Four a year are wanted of the piece that fixes a small gear motor under the floor of an indoor robot. The plastic gearbox is 22.5 mm high and 18.8 thick, with its top against the floor and its outer face flush with the outside of the wall round it; two M3 × 25 bolts come through it from outside, 17.5 apart, one above the other and centred on its height. Its inner face, where this piece sits, has a locating peg 4 mm across, centred 9.5 mm to one side of the bolts. From above, two M3 × 8 screws come down through a 0.5 mm washer and the 3 mm floor. At worst the wheel pushes up with 66 N, 17 mm outside that wall.

The wheel levers the gearbox about the wall's foot and pulls this piece down. With the screws on the middle of an 8 mm thick block, 22.8 mm inside the wall's outer face, the pull is 66 × 17/22.8 = 49 N. Two M3 threads in aluminium hold that easily, while plastic threads would wear each time a motor is changed.

I saw it from 25 × 8 mm flat bar, so the faces against floor and gearbox are the bar's own and need no milling. It is 14 mm long. Half of that is 7, and the peg's edge is 7.5 from the bolts, which leaves 0.5 mm.

The gearbox bolts reach 25 − 18.8 = 6.2 mm into holes tapped right through. The floor screws reach 4.5 mm into threads 6 deep, in holes drilled 8 deep. They stand 8 mm apart, which puts them on either side of the upper bolt with 1 mm of metal between the holes.

CAD program (OpenSCAD, mm):

```openscad
// Motor block. y points up to the floor, with y = 0 at half the gearbox's height; z points outward, and the gearbox sits against z = BLOCK_T.

$fn = 96;

M3 = 3;
M3_PITCH = 0.5;
GEARBOX_W = 22.5;
BOLT_PITCH = 17.5;
BLOCK_H = 25;  // its sawn ends stay clear of the gearbox's peg
BLOCK_T = 8;
BLOCK_W = 14;
BLOCK_SCREWS = 8;
BLOCK_THREAD = 6;
BLOCK_DRILLED = 8;
eps = 0.01;

function row(count, pitch) = [for (k = [0 : count - 1]) (k - (count - 1) / 2) * pitch];

// Goes down from z = 0
module hole(d, depth) {
    translate([0, 0, -depth])
        cylinder(d = d, h = depth + eps);
}

module block() {
    difference() {
        translate([-BLOCK_W / 2, GEARBOX_W / 2 - BLOCK_H, 0])
            cube([BLOCK_W, BLOCK_H, BLOCK_T]);

        for (y = row(2, BOLT_PITCH))  // M3, TT gearbox pattern
            translate([0, y, BLOCK_T])
                hole(M3, BLOCK_T + eps);

        for (x = row(2, BLOCK_SCREWS))  // M3, for the screws through the floor
            translate([x, GEARBOX_W / 2, BLOCK_T / 2])
                rotate([-90, 0, 0]) {
                    hole(M3, BLOCK_THREAD);
                    hole(M3 - M3_PITCH, BLOCK_DRILLED);
                }
    }
}

block();
```
